An aluminium thruster housing works in salt water, powder coated but sure to be scratched. It needs a sacrificial piece on its underside that a depot can change in a minute.

The seat is a bare flat, 100 mm long and 16.4 mm wide, at the lowest line of a 135 mm round duct. Two M4 threads lie on its centreline, 41.5 mm either side of the middle. From the flat, the housing wall is 2 mm thick there, then comes the thread. A ceramic bearing sits 10 mm behind the flat, and no screw may touch it. Our stock M4 screws are 14 mm long, in all head forms.

Up to 22 mm may stand below the flat. Weed and rope slide along the duct, and the boat touches bottom now and then. Yearly need: 300, plus spares.

Zinc protects aluminium in salt water as long as metal touches metal, so the piece is milled from zinc bar and left bare, face down on the bare flat.

At 98 × 16 mm it covers the flat without overhanging it. The thickness follows from the screw. With 5 mm of zinc, a 14 mm countersunk screw goes 9 mm past the flat: about 7 mm of thread, and 1 mm short of the bearing. A thinner plate would bring the tip closer to the ceramic. The volume is about 7 cm³, or 50 g of zinc.

The ends are full rounds and the lower edge has a 1.5 mm chamfer, so rope slides off. The two holes are countersunk at 90 degrees to 9 mm, which keeps the heads level with the face.

CAD program (CadQuery, mm):

```python
"""Anode, drawn upside down: z = 0 lies on the housing's flat, and +Z points down, away from the duct."""

import cadquery as cq

ANODE_L, ANODE_W, ANODE_T, ANODE_EDGE = 98, 16, 5, 1.5
ANODE_SCREW_Y = 41.5
THREADS = {3: (0.5, 3.4), 4: (0.7, 4.5), 8: (1.25, 9)}
CSK_D = 9  # ISO 10642 M4

anode = (
    cq.Workplane("XY")
    .slot2D(ANODE_L, ANODE_W, 90)
    .extrude(ANODE_T)
    .faces(">Z")
    .edges()
    .chamfer(ANODE_EDGE)
    .faces(">Z")
    .workplane(origin=(0, 0, ANODE_T))
    .pushPoints([(0, side * ANODE_SCREW_Y) for side in (-1, 1)])
    .cskHole(THREADS[4][1], CSK_D, 90)
)

result = anode
```
